At the top of each gripper finger, an aluminium carrier rocks on a 5.98 mm stainless pin between the ears of a forked link. The carrier is 13 mm wide with an 8 mm bore right through; the ears stand 16 mm apart, centred on it, and their round ends are 11 mm across. One of these bearings goes in from each side of the carrier, and also keeps it central between the ears. The joint swings through about 53 degrees, four cycles a minute, and its pin carries up to 270 N, shared by the two. Dust and splashes reach it, and nobody will oil it regularly. We use 4,800 a year.

The motion is slow and never a full turn, so a plain bearing suits it better than balls. Acetal runs on stainless with only the grease of assembly and does not corrode.

The nose is 6 mm long, so two leave a 1 mm gap inside the 13 mm carrier. It is 8.04 mm across for a press fit in the 8 mm bore. Pressing closes the 6 mm bore a little, so each pair is reamed in line afterwards.

The flange is 11 mm across, like the ears, and 1.35 mm thick. That leaves 0.15 mm of side play at each ear. A 0.5 mm chamfer on its rim leads the fork on.

With half of 270 N on 6.75 mm of full bore, the pressure is 135 / (6 × 6.75) = 3.3 MPa, which is light for acetal. The bush is turned from rod.

The model, in build123d:

```python
"""Knuckle bush."""

from build123d import *

LEAD_IN = 0.3
PIVOT_D = 6
SIDE_PLAY = 0.15  # at each bush's flange
EAR_GAP = 16
WEB_W = 13
BUSH_D = 8
BUSH_GRIP = 0.04
BUSH_L = 6
TOP_FLANGE_D = 11
FLANGE_LEAD = 0.5
TOP_FLANGE_T = (EAR_GAP - WEB_W) / 2 - SIDE_PLAY


def revolved(points):
    """A body of revolution about z, from (radius, z) corners."""
    with BuildPart() as body:
        with BuildSketch(Plane.XZ):
            Polygon(*points, align=None)
        revolve(axis=Axis.Z)
    return body.part


def bush_profile(length, flange, thickness):
    """From the nose to the flange's outer face; z = 0 is the face that it is pressed against. The flange's chamfer leads the fork on."""
    r, rim = (BUSH_D + BUSH_GRIP) / 2, flange / 2
    return [(r - LEAD_IN, -length), (r, LEAD_IN - length), (r, 0), (rim, 0), (rim, thickness - FLANGE_LEAD), (rim - FLANGE_LEAD, thickness)]


def flanged_bush(length, flange, thickness):
    bore = PIVOT_D / 2
    return revolved([*bush_profile(length, flange, thickness), (bore + LEAD_IN, thickness), (bore, thickness - LEAD_IN), (bore, LEAD_IN - length), (bore + LEAD_IN, -length)])


KNUCKLE_BUSH = (BUSH_L, TOP_FLANGE_D, TOP_FLANGE_T)

result = flanged_bush(*KNUCKLE_BUSH)
```
